This face half of a toy robot's hollow head meets the rear half on a flat upright seam, a 60 x 50.4 mm oval whose centre is the datum; that half brings a lip 0.9 mm high and four 2 mm screws, two 15 mm out and 11 mm up and two 15.2 mm out and 15.8 mm down. Both halves share a neck ball 22.6 mm down (9 mm, with an 8.5 x 2 mm rubber ring, a 5 mm stem below and a 3 mm tail that ends 6.8 mm above its centre; the head nods 23° each way on it), two ear pods 1 mm down (16.8 mm flange ending 26.4 mm out, 14.6 mm neck), and two antennae (9.6 x 2.5 mm flange, 4.6 mm neck) leaning 41° out through points 23.2 mm out and 15.9 mm up; this half alone takes a lens with a 47.4 x 8.4 x 1.1 mm flange, centred 0.45 mm down, under an outer band with two 1.6 mm pegs 9 mm out and 7.1 mm down, a 28 x 20 mm board with its front 11 mm forward and holes 10.5 mm out and 10.3 mm down, and a 20 x 14 mm touch leaf 47° forward of the crown, which senses through the wall. It must take 90 N of pull and 0.45 N m of twist for ten seconds; 100,000 a year.

ABS, injection moulded and parted at the seam, gives a shell 1.6 mm thick that continues the oval as a half ellipsoid 27.2 mm deep. All shared pieces lie in half seats on the seam, so closing the head traps them and nothing needs a slide.

The neck carries the pull, so its seat sits in a ribbed box 15.6 mm wide. A groove there leaves the ring 1.45 mm of its 2 mm, which gives the friction, and ramps at the seam let the ring in.

The lens drops in from outside onto a ledge 1.15 mm thick, and the band then covers its flange. Over the touch leaf the panel is sunk 0.2 mm, leaving 1.4 mm to sense through, and a rim 0.4 mm high shows the finger where to go.

Four bosses take 2 mm tapping screws from the rear half, and a rebate 1 mm deep receives its lip. Outside the rebate 0.85 mm of wall is left, and a panel line 0.55 mm deep that ran over it would leave only 0.3 mm. That is too thin, so the lines' four ends stop 2 mm short of the seam, which keeps 1 mm of plastic between groove and rebate. Two more bosses and two posts carry the board. The neck seat's strength needs a pull test.

CAD program (build123d, mm):

```python
"""Head front."""

import math
from functools import cache
from build123d import *

WALL = 1.6
RIB = 1.2
DRAFT, PIN_DRAFT = 1.0, 0.6  # degrees
PLAY, BOND = 0.1, 0.05  # a side, between loose and between bonded pieces
SNUG = 0.02  # play in the seats of the neck
SEAT_FLARE = 0.6
GROOVE_W, GROOVE_DEPTH = 0.55, 0.55  # panel lines
HEAD_GROOVE_W = 0.3  # reckoned at the seam; draft widens it toward the front
HEAD_GROOVE_END = 2  # the lines end so far short of the seam, clear of the lip's rebate
LIP_H, LIP_OUT, LIP_IN = 0.9, 0.95, 1.85  # height, and how far its two faces lie under the skin
FAR = 32  # reaches through any shell
PILOT = 1.6
BOSS = 4.0
SPIGOT = 0.8
NECK_LEAN = 23
HEAD = (30, 27.2, 25.2)  # half axes
CROWN_LINE = [(0, 10.8), (10.3, 11.5), (13.7, 18.3), (13.9, 27)]
CHIN_LINE = [(0, -13), (5.8, -13), (12.2, -26)]
TOUCH_RIM, TOUCH_PANEL = [(1.8, 12.6), (7.4, 18.1), (6, 19.4)], [(1.2, 13.7), (5.6, 17.9), (4.8, 18.6)]  # half outlines
TOUCH_RIM_H, TOUCH_SUNK = 0.4, 0.2
HEAD_SCREWS = [(15, 11), (15.2, -15.8)]  # and mirrored
NECK_BALL, NECK_BALL_Z = 9, -22.6
NECK_RIM = [(-3.4, 4), (-3.3, 5), (-1.7, 6)]  # the cone under the head: height over the ball's centre, radius
NECK_GROOVE_R = 5.95
NECK_GROOVE_W = (2, 2.7)
NECK_BOX, NECK_SEAT_TOP, NECK_CEILING = 15.6, 2.4, (4.1, 5.5)  # width, and heights over the ball's centre
VISOR_W = 45.6
VISOR_H = 6.6
VISOR_Z = -0.45
VISOR_FLANGE, VISOR_FLANGE_T, VISOR_DEPTH = 0.9, 1.1, 14
BAND_PEGS, BAND_PEG_D, BAND_PEG_DEPTH = [(9, -7.1)], 1.6, 21.5  # and mirrored
EAR_Z = -1
POD_NECK = 7.3
POD_FLANGE = 8.4
POD_END = 25.2
POD_INSIDE = 26.4
ANTENNA_AT, ANTENNA_LEAN = (23.2, 0, 15.9), 41
ANTENNA = [(-0.4, 2.7), (3, 3.1), (8, 3.2), (13, 2.8), (17.5, 1.9), (19.8, 1.1), (20.6, 0)]
ANTENNA_NECK, ANTENNA_FLANGE, ANTENNA_ROOT = 2.3, 4.8, (-5.1, -2.6)
BOARD_T = 1.0
BOARD_Z = -3.5
BOARD_DEPTH = 10
BOARD_HOLES = [(-10.5, -6.8), (10.5, -6.8)]
BOARD_RESTS, BOARD_REST_D = [(-4.2, 8.7), (4.2, 8.7)], 2.2  # posts that take the push when a plug is pressed into the board's upper socket
STEM_D = 5
NECK_TAIL_D = 3


def slope(degrees):
    return math.tan(math.radians(degrees))


def mirrored(half):
    """An outline or line that is symmetric about x = 0, from its right half."""
    return [(-x, y) for x, y in reversed(half) if x] + list(half)


def both_sides(places):
    return [(side * x, y) for x, y in places for side in (1, -1)]


def at_depth(depth):
    return Plane.XZ.offset(depth)


def outline(points, radius=0.0, grow=0.0):
    """A flat polygon, grown all round, with round corners."""
    wire = Wire.make_polygon(points)
    face = Face(wire.offset_2d(grow, kind=Kind.INTERSECTION) if grow else wire)
    face = face if face.normal_at().Z > 0 else -face
    return face.fillet_2d(radius, face.vertices()) if radius else face


def panel_line(points, radius, width=GROOVE_W):
    """The band that a groove takes along a line with round corners."""
    with BuildLine() as line:
        FilletPolyline(*points, radius=radius)
    return Face(line.wire().offset_2d(width / 2))


def tapered(points, radius, grow, depth, draft=DRAFT):
    """An outline of the front view, true at this depth, as a body that widens toward the front."""
    ends = [at_depth(at) * outline(points, radius, grow + (at - depth) * slope(draft)).outer_wire() for at in (6, FAR)]
    return Solid.make_loft(ends, ruled=True)


def post(plane, at, d, length, draft=PIN_DRAFT):
    """A boss or core pin that starts d across on the plane, and widens along its normal (or against it, if length is negative)."""
    base = Plane(plane.from_local_coords(at), z_dir=plane.z_dir * math.copysign(1, length))
    if not draft:
        return Solid.make_cylinder(d / 2, abs(length), base)
    return Solid.make_cone(d / 2, d / 2 + abs(length) * slope(draft), abs(length), base)


def block(plane, at, w, h, length, draft=PIN_DRAFT):
    """A rib or pocket that starts w x h on the plane, and widens like a post."""
    ends = [(0, 0), (length, abs(length) * slope(draft))]
    return faceted(*[[plane.from_local_coords((at[0] + a * (w / 2 + more), at[1] + b * (h / 2 + more), z))
                      for a, b in ((1, 1), (-1, 1), (-1, -1), (1, -1))] for z, more in ends])


def turned(rows, plane=Plane.YZ):
    """A solid of revolution about the plane's normal, from rows of (length, radius)."""
    rows = [(rows[0][0], 0)] * bool(rows[0][1]) + list(rows) + [(rows[-1][0], 0)] * bool(rows[-1][1])
    return Solid.revolve(Face(Wire.make_polygon([plane.from_local_coords((r, 0, h)) for h, r in rows])), 360, Axis(plane.origin, plane.z_dir))


def oval(radii, inset=0.0, start=(0, 1, 0), axis=(1, 0, 0)):
    """An ellipsoid, or the one that lies inset under it, with a small flat at each end of the axis."""
    long, first, second = (abs(Vector(radii).dot(way)) - inset for way in (Vector(axis), Vector(start), Vector(axis).cross(Vector(start))))
    angles = [math.radians(a) for a in range(-80, 81, 10)]
    return spindle([(long * math.sin(a), first * math.cos(a), second * math.cos(a)) for a in angles], start, axis)


def spindle(rows, start, axis=(0, 0, 1), ruled=False):
    """A smooth solid through elliptic sections, from rows of (length, half axis toward start, half axis across)."""
    axis, start = Vector(axis), Vector(start)
    turns = [k * math.pi / 8 for k in range(16)]
    rings = [[axis * h + start * a * math.cos(t) + axis.cross(start) * b * math.sin(t) for t in turns] for h, a, b in rows]
    return Solid.make_loft([ring(points) for points in rings], ruled)


def ring(points):
    return Wire([Edge.make_spline(points, periodic=True, parameters=list(range(len(points) + 1)))])


def faceted(*sections):
    """A solid through polygons, with a facet between each two edges."""
    sections = [[Vector(p) for p in s] for s in sections]
    faces = [Face(Wire.make_polygon(s)) for s in (sections[0], sections[-1])]
    for near, far in zip(sections, sections[1:]):
        for k in range(len(near)):
            a, b, c, d = near[k - 1], near[k], far[k], far[k - 1]
            flat = abs((b - a).cross(d - a).normalized().dot(c - a)) < 1e-7
            faces.append(Face(Wire.make_polygon([a, b, c, d])) if flat else Face.make_surface_from_curves(Edge.make_line(a, b), Edge.make_line(d, c)))
    return Solid(Shell(faces)).fix()


def pair(solid):
    return [solid, solid.mirror(Plane.YZ)]


def front_half():
    return Solid.make_box(120, 40, 120, Plane((-60, -40, -60)))


def oval_depth(radii, inset, x, z):
    a, b, c = (r - inset for r in radii)
    return b * math.sqrt(1 - (x / a) ** 2 - (z / c) ** 2)


def screw_bosses(places):
    return [post(at_depth(-SPIGOT), at, BOSS, FAR) for at in places]


def pilot(plane, at, length, d=PILOT):
    """A pilot hole with its lead-in, along the plane's normal (or against it, if length is negative)."""
    base = Plane(plane.from_local_coords(at), z_dir=plane.z_dir * math.copysign(1, length))
    return turned([(-0.1, d / 2 + 0.35), (0.25, d / 2 + 0.03), (abs(length), d / 2 + 0.03 - abs(length) * slope(PIN_DRAFT))], base)


def flared_bore(plane, r):
    """The outline of a ring's seat, with a ramp on each side of the seam so that the shells close over the ring without nipping it."""
    reach = r + SEAT_FLARE
    along, across = r * r / reach, r * math.sqrt(1 - (r / reach) ** 2)
    with BuildLine(plane) as bore:
        for side in (1, -1):
            Polyline((side * along, across), (side * reach, 0), (side * along, -across))
            ThreePointArc((along, side * across), (0, side * r), (-along, side * across))
    return bore.wire()


EAR = Plane((0, 0, EAR_Z), x_dir=(0, 1, 0), z_dir=(1, 0, 0))
BALL = Plane((0, 0, NECK_BALL_Z), x_dir=(0, 1, 0), z_dir=(0, 0, 1))
ANTENNA_PLACE = Pos(ANTENNA_AT) * Rot(0, ANTENNA_LEAN, 0)


@cache
def head_skin(inset=0.0):
    return oval(HEAD, inset)


def neck_rim():
    return turned(NECK_RIM, BALL) & front_half()


def neck_land(d, start, end, grow=0.0):
    """The flared land that the stem or the tail lies flat on when the head is nodded as far as it goes."""
    throat = (d / 2 + SNUG + grow) / math.cos(math.radians(NECK_LEAN))
    return turned([(height, throat + abs(height) * slope(NECK_LEAN)) for height in (start, end)], BALL)


def neck_mouth(grow=0.0):
    return neck_land(STEM_D, -4 * STEM_D, -1, grow)


def neck_groove():
    """The groove that squeezes the ring on the ball, with ramps at the seam."""
    floor, mouth = (w / 2 for w in NECK_GROOVE_W)
    flanks = turned([(-mouth, NECK_BALL / 2 - 0.5), (-floor, NECK_GROOVE_R + 1), (floor, NECK_GROOVE_R + 1), (mouth, NECK_BALL / 2 - 0.5)], BALL)
    return flanks & Solid.extrude(Face(flared_bore(Plane.XY.offset(NECK_BALL_Z - 2), NECK_GROOVE_R)), (0, 0, 4))


def head_seats():
    """Half seats along the seam for the ear pods, the antennae and the neck's ball, ring and tail."""
    pod = turned([(POD_END - 2, POD_FLANGE + PLAY), (POD_INSIDE - BOND, POD_FLANGE + PLAY), (POD_INSIDE + BOND, POD_NECK + PLAY), (40, POD_NECK + PLAY)], EAR)
    low, high = ANTENNA_ROOT
    foot, base = ANTENNA[0]
    rows = [(low - PLAY, ANTENNA_FLANGE + PLAY), (high, ANTENNA_FLANGE + PLAY), (high, ANTENNA_NECK), (foot, ANTENNA_NECK), (foot, base + PLAY), (2, base + 0.5)]
    root = ANTENNA_PLACE * turned(rows, Plane.XY.rotated((0, 0, 90)))
    tail = neck_land(NECK_TAIL_D, NECK_CEILING[0] - 0.4, NECK_CEILING[1] + 0.4)
    return [*pair(pod), *pair(root), neck_mouth(), Solid.make_sphere(NECK_BALL / 2 + SNUG, BALL), neck_groove(), tail]


def head_ribs():
    """The neck's seat and the box over it, the pads under the antennae, and the ribs that tie the lower screws to the wall."""
    x, z = HEAD_SCREWS[1]
    tie = block(Plane((x, -LIP_H - 0.3, z), x_dir=(0.55, 0, -0.83), z_dir=(0, -1, 0)), (4, 0), 7, RIB, FAR)
    under, over = (NECK_BALL_Z + height for height in NECK_CEILING)
    box = block(at_depth(0), (0, over - 4.5), NECK_BOX, 9, FAR)
    pocket = block(at_depth(0), (0, (NECK_BALL_Z + NECK_SEAT_TOP + under) / 2), NECK_BOX - 2 * RIB, NECK_CEILING[0] - NECK_SEAT_TOP, FAR, -PIN_DRAFT)
    pad = ANTENNA_PLACE * block(at_depth(0), (0, ANTENNA_ROOT[1] + RIB), 2 * (ANTENNA_FLANGE + RIB), 2 * RIB - PLAY, FAR)
    return [box - pocket, *pair(pad), *pair(tie)]


def visor_window(grow=0.0, draft=DRAFT, size=(VISOR_W, VISOR_H)):
    """The visor's round-ended outline, widening toward the front."""
    ends = []
    for depth in (VISOR_DEPTH - 4, FAR):
        more = 2 * (grow + (depth - VISOR_DEPTH) * slope(draft))
        with BuildSketch(at_depth(depth)) as slot:
            with Locations((0, VISOR_Z)):
                SlotOverall(size[0] + more, size[1] + more)
        ends.append(slot.sketch.wire())
    return Solid.make_loft(ends, ruled=True)


def head_line(half, radius):
    """A panel line that ends short of the seam, and widens toward the front for draft."""
    ends = [at_depth(depth) * panel_line(mirrored(half), radius, HEAD_GROOVE_W + 2 * depth * slope(PIN_DRAFT)).outer_wire() for depth in (HEAD_GROOVE_END, FAR)]
    return Solid.make_loft(ends, ruled=True)


screws, holes = both_sides(HEAD_SCREWS), [(x, BOARD_Z + z) for x, z in BOARD_HOLES]
board_face = at_depth(BOARD_DEPTH + BOARD_T)
with BuildPart() as shell:
    add(front_half())
    add(head_skin(WALL), mode=Mode.SUBTRACT)
    add(visor_window(VISOR_FLANGE + 2.6, PIN_DRAFT) - head_skin(VISOR_FLANGE_T + RIB))  # ledge behind the lens
    add(screw_bosses(screws) + head_ribs())
    add([post(board_face, at, BOSS, FAR) for at in holes] + [post(board_face, (x, BOARD_Z + z), BOARD_REST_D, FAR) for x, z in BOARD_RESTS])
    add(head_skin(), mode=Mode.INTERSECT)
    add(neck_rim())
    with BuildSketch(Plane.XZ):  # rebate for the rear shell's lip
        Ellipse(HEAD[0] - LIP_OUT + PLAY, HEAD[2] - LIP_OUT + PLAY)
        Ellipse(HEAD[0] - LIP_IN - PLAY, HEAD[2] - LIP_IN - PLAY, mode=Mode.SUBTRACT)
        with Locations((0, NECK_BALL_Z)):
            Rectangle(NECK_BOX - 4 * PLAY, NECK_BALL, mode=Mode.SUBTRACT)
    extrude(amount=LIP_H + PLAY, mode=Mode.SUBTRACT)
    add(head_seats(), mode=Mode.SUBTRACT)
    add(visor_window(VISOR_FLANGE + PLAY) - head_skin(VISOR_FLANGE_T + BOND), mode=Mode.SUBTRACT)  # recess for the lens's flange
    add(visor_window(-0.4), mode=Mode.SUBTRACT)
    for cutter in (head_line(CROWN_LINE, 5), head_line(CHIN_LINE[1:], 2.5)):
        add(cutter - head_skin(GROOVE_DEPTH), mode=Mode.SUBTRACT)
    add((tapered(mirrored(TOUCH_RIM), 0.5, 0, 20, -DRAFT) & head_skin(-TOUCH_RIM_H)) - head_skin(GROOVE_DEPTH))
    add(tapered(mirrored(TOUCH_PANEL), 0.3, 0, 20) - head_skin(TOUCH_SUNK), mode=Mode.SUBTRACT)
    add([post(at_depth(BAND_PEG_DEPTH - 2), at, BAND_PEG_D + 2 * BOND, 10, 0) for at in both_sides(BAND_PEGS)], mode=Mode.SUBTRACT)
    add([pilot(at_depth(-SPIGOT), at, oval_depth(HEAD, WALL, *at) - 0.5) for at in screws], mode=Mode.SUBTRACT)
    add([pilot(board_face, at, oval_depth(HEAD, WALL, *at) - BOARD_DEPTH - 2) for at in holes], mode=Mode.SUBTRACT)

result = shell.part
```
